A parking cradle on a ride's base frame catches the floor as it lands and steers it home when it is craned in. Design its upright rib; three identical ones stand side by side at 130 mm pitch. Take x outwards from the base tube's outer face and z from the slab. The tube is 150 mm wide with its top at z = 290. A bolted face plate fills x = 25 to 45, z = 92 to 322. A bent 10 mm cap will lie on the ribs. It needs a level seat at z = 410 for two bumpers at x = −160, one in each bay, then a guiding ramp outside the parked chord, whose outer face is at x = −100 at the nearest. Each bumper gives up to 14 kN. Twelve a year; indoors.

One flat profile can hold the cap, sit on the tube and brace the face plate, so the rib is cut from 20 mm S355 plate and welded.

The upper edge is the cap's shape: level from x = −215 to −75, then a 150 mm ramp at 65°, then a 65 mm brow at 20° that leads a badly placed frame onto the ramp. Corners of 20 mm radius leave room for the cap's bends.

The lower edge runs level at z = 290 from x = −215 to −10 and rests on the tube from its inner side, x = −150, outwards. It then steps up over the face plate's top and runs down its front to z = 92. This ties the ramp to both.

The middle rib takes half of each bumper, 14 kN in all, only 10 mm past the tube's inner side. On a section 120 mm high that is 140 N m/48 cm³ = 3 MPa. The thickness is thus ample for landing, with a reserve for knocks from the crane.

CAD program (CadQuery, mm):

```python
"""Cradle rib, drawn lying flat: X is the brief's x, Y its height z above the slab, and the thickness lies about Z = 0."""

import math
import cadquery as cq

BASE_DEPTH = 200
HEAVY = 20
BASE_BOTTOM = 90
BASE_TOP = BASE_BOTTOM + BASE_DEPTH
PAD_T = 25
TALL_BOTTOM = 92
FACE_OUT = PAD_T + HEAVY  # pad and face plate
CRADLE_FACE_TOP = 322
STEP_IN, STEP_OUT, STEP_Z = -215, -75, 410  # the ramps stay clear of a floor that lands at full tilt
RAMP = 150
RAMP_ANGLE = 65
BROW = 65
BROW_ANGLE = 20


def sin(angle):
    return math.sin(math.radians(angle))


def cos(angle):
    return math.cos(math.radians(angle))


def along(point, length, angle):
    return (point[0] + length * cos(angle), point[1] + length * sin(angle))


def corner(point):
    return cq.selectors.NearestToPointSelector((*point, 0))


RAMP_FOOT = (STEP_OUT, STEP_Z)
RAMP_HEAD = along(RAMP_FOOT, RAMP, RAMP_ANGLE)
CAP_LINE = [(STEP_IN, STEP_Z), RAMP_FOOT, RAMP_HEAD, along(RAMP_HEAD, BROW, BROW_ANGLE)]  # the ribs' edge, under the cap

outer = [(105, 500), (105, 150), (FACE_OUT, TALL_BOTTOM), (FACE_OUT, CRADLE_FACE_TOP), (-10, CRADLE_FACE_TOP), (-10, BASE_TOP), (STEP_IN, BASE_TOP)]

result = (
    cq.Workplane("XY")
    .workplane(offset=-HEAVY / 2)
    .polyline(CAP_LINE + outer)
    .close()
    .extrude(HEAVY)
    .edges(corner(RAMP_FOOT) + corner(RAMP_HEAD))
    .fillet(20)
    .edges(corner(outer[0]))
    .fillet(60)
)
```
